A crank knob on a hand drill spins on a fixed pin, which joins it to the crank's steel arm.

- Arm: 2 mm thick, with a 4 mm hole. At most 4 mm may stand out beneath it.
- Knob, measured from the arm's upper face: it starts at 0.2 mm, with a 7.3 mm bore up to 8.8 mm, then an 11.3 mm bore up to 15.8 mm. Beyond that it is open, more than 11.5 mm wide, to its far end.
- The knob must spin freely with a few tenths of a millimetre of end float, and must not come off.
- The knob is already on the pin when the pin is fastened to the arm.
- Worst load: 100 N across the knob, 17.7 mm from the arm.
- The joint must stay tight for life, without service. 30,000 a year.

A joint that nobody will service points to a rivet. The pin is cold headed from soft C10C steel, so that its tail can be upset, and zinc plated.

The tail starts at 3.8 mm, passes the 4 mm hole and is spread to fill it, with a closing head 6.5 mm across and 1.5 mm high. Above the arm the pin steps up to a 7 mm shank. That shoulder takes the squeeze of riveting, so the knob isn't pinched. It also props the pin when the hand pushes sideways: 100 × 17.7 = 1,770 N·mm over the shoulder's 3.5 mm radius pulls on the rivet with about 500 N, or 40 MPa.

The shank is 9 mm long, which leaves the knob 0.2 mm at each end. The head is 11 mm across, too big for the narrow bore. It is 7 mm high, so the knob runs on the head as well as on the shank.

CAD program (CadQuery, mm):

```python
"""Knob pin. As riveted; with the length of its tail, as headed."""

import cadquery as cq

ARM_T = 2
PIN_D, PIN_LENGTH, PIN_HEAD_D, PIN_HEAD_H = 7, 9, 11, 7  # the knob runs on shank and head
RIVET_D, RIVET_HOLE, RIVET_HEAD_D, RIVET_HEAD_H = 3.8, 4, 6.5, 1.5
tail = None

pin = (
    cq.Workplane("XY")
    .circle(PIN_D / 2)
    .extrude(PIN_LENGTH)
    .faces(">Z")
    .workplane()
    .circle(PIN_HEAD_D / 2)
    .extrude(PIN_HEAD_H)
)
if tail:
    pin = pin.union(cq.Workplane("XY").circle(RIVET_D / 2).extrude(-tail))
else:
    rivet = (
        cq.Workplane("XY")
        .circle(RIVET_HOLE / 2)
        .extrude(-ARM_T)
        .faces("<Z")
        .workplane()
        .circle(RIVET_HEAD_D / 2)
        .extrude(RIVET_HEAD_H)
    )
    pin = pin.union(rivet)

result = pin
```
